- A hexagon shaft, 2.5 mm across flats, crosses a toy's gearbox. This part gives it a round bearing in one wall and carries a loose idler gear.
- Datum: the gearbox's middle plane, along the shaft.
- Wall: inner face at -9.2 mm, with a 5.0 mm round hole out to -12.5.
- Idler gear, of acetal: from -1.2 to 5.9 mm. Its small end can take a bore of up to 4.5 mm. It turns about 900 rpm faster than the shaft.
- A retaining ring on the shaft has its face at 6.3 mm.
- The output gear is pressed on the shaft up to that ring. Its collar reaches back to 6.0 mm, round a 4.7 mm recess for the ring.
- A crown gear passes 2.9 mm from the shaft's axis, between -4.8 and -2.2 mm.
- The shaft turns at 125 rpm and must not wander endways.
- Greased and closed in. 20,000 a year.

A hexagon cannot run in a round hole, and the idler needs a round seat too. One moulding does both and spaces the parts endways.

- **Journal:** 4.88 mm in the 5.0 mm hole.
- **Flange:** 7 mm across, 0.1 mm off the wall. The other end stops at the retaining ring, so the bush limits the shaft's float that way.
- **Spacer:** about 5.3 mm across where the crown gear passes, which leaves 0.24 mm. Its shoulder, at -1.3 mm, stops the idler toward the wall; the output gear's collar stops it the other way.
- **Spigot:** 4.3 mm at the shoulder, with 0.6° of draft. The idler's bore can have the same taper. The wall at the hexagon's corners is down to about 0.5 mm near the tip, and the chamfers there leave a rim of 0.2 mm to meet the ring.
- **Bore:** drafted from the middle toward both ends, so two core pins can leave an 18.8 mm length. Three straight ribs lie on the shaft's flats and keep it centred.
- **Material:** PA6, because it wears well against an acetal gear.

The part in build123d (millimetres):

```python
"""Shaft bush. The hexagon shaft's round journal in the gearbox's wall, and the idler gear's. It ends against the shaft's ring, and so sets the end float."""

import math
from build123d import *

DRAFT, BORE_DRAFT = 1, 0.6
FINE_PLAY, THRUST_PLAY = 0.12, 0.1  # running fits: on the diameter, and endways
SNUG = 0.05
CRUSH, CRUSH_RIB_R, CRUSH_L, CRUSH_RIBS = 0.1, 0.3, 3, 3  # a press seat's ribs stand CRUSH into its peg; the bush's are set back by as much, and only touch the shaft
LEAD_IN = 0.3
SHAFT_AF = 2.5
RING_T = 0.5
FIRST_IDLER = (-1.2, 0.7, 5.9)
OUTPUT_GEAR, OUTPUT_HUB_D = (6.3, 8.8, 12.5), 5  # back, wheel's face, hub's end
THRUST_T = 0.3
RING_WELL = (4.7, 0.8)
BUSH_FLANGE_D, BUSH_FLANGE_T, BUSH_SPACER_D, BUSH_SPIGOT_D = 7, 1.2, 5.2, 4.3
CASE_HALF = 10.5
CASE_WALL = 1.3
CASE_INSIDE = CASE_HALF - CASE_WALL
CASE_BOSS_TOP = OUTPUT_GEAR[2]


def slope(angle):
    return math.tan(math.radians(angle))


def boss(d, height):
    """A drafted round boss on z = 0."""
    with BuildPart() as part:
        with BuildSketch():
            Circle(d / 2)
        extrude(amount=height, taper=DRAFT)
    return part.part


def peg(d, length, taper=0):
    """A peg on z = 0, with a lead-in; straight if it grips."""
    end_r = d / 2 - length * slope(taper)
    with BuildPart() as part:
        with BuildSketch(Plane.XZ):
            Polygon((0, 0), (d / 2, 0), (end_r, length - LEAD_IN), (end_r - LEAD_IN, length), (0, length), align=None)
        revolve(axis=Axis.Z)
    return part.part


def crush_ribs(d, depth, length=CRUSH_L):
    """Ribs that rise from the bottom of a seat, and stand CRUSH into a peg of diameter d."""
    with BuildPart() as part:
        with Locations((0, 0, -depth)), PolarLocations(d / 2 - CRUSH + CRUSH_RIB_R, CRUSH_RIBS, start_angle=90):
            Cylinder(CRUSH_RIB_R, length - LEAD_IN, align=(Align.CENTER, Align.CENTER, Align.MIN))
            with Locations((0, 0, length - LEAD_IN)):
                Cone(CRUSH_RIB_R, CRUSH_RIB_R / 6, LEAD_IN, align=(Align.CENTER, Align.CENTER, Align.MIN))
    return part.part


def hex_seat(across_flats, depth, taper=0):
    """The room of a hexagon bore from z = 0 down, with a lead-in; it has its size at the bottom."""
    with BuildPart() as part:
        with BuildSketch(Plane.XY.offset(-depth)):
            RegularPolygon(across_flats / 2, 6, major_radius=False)
        extrude(amount=depth)
        if taper:
            draft(part.faces().sort_by(Axis.Z)[1:-1], Plane.XY.offset(-depth), -taper)
        Cone(across_flats / 2 - LEAD_IN, across_flats / 2 + LEAD_IN, 2 * LEAD_IN, align=(Align.CENTER, Align.CENTER, Align.MAX))
    return part.part


RING_LEVEL = OUTPUT_GEAR[0] - THRUST_T + RING_WELL[1] - RING_T
BUSH_FACE, BUSH_SHOULDER = THRUST_PLAY - CASE_INSIDE, FIRST_IDLER[0] - THRUST_PLAY

with BuildPart() as bush:
    with Locations((0, 0, BUSH_FACE)):
        add(boss(BUSH_FLANGE_D, BUSH_FLANGE_T))
        add(boss(BUSH_SPACER_D + 2 * (BUSH_SHOULDER - BUSH_FACE) * slope(DRAFT), BUSH_SHOULDER - BUSH_FACE))
    with Locations((0, 0, BUSH_SHOULDER)):
        add(peg(BUSH_SPIGOT_D, RING_LEVEL - BUSH_SHOULDER, BORE_DRAFT))
    with Locations(Pos(Z=BUSH_FACE) * Rot(X=180)):
        add(peg(OUTPUT_HUB_D - FINE_PLAY, CASE_BOSS_TOP + BUSH_FACE))
    for end, depth in ((Pos(Z=RING_LEVEL), RING_LEVEL - BUSH_SHOULDER), (Pos(Z=-CASE_BOSS_TOP) * Rot(Y=180), CASE_BOSS_TOP + BUSH_SHOULDER)):
        with Locations(end):  # the bore is drafted to both ends; three straight ribs lie on the shaft's flats
            add(hex_seat(SHAFT_AF + SNUG, depth, BORE_DRAFT), mode=Mode.SUBTRACT)
            add(crush_ribs(SHAFT_AF + 2 * CRUSH, depth, depth - LEAD_IN))

result = bush.part
```
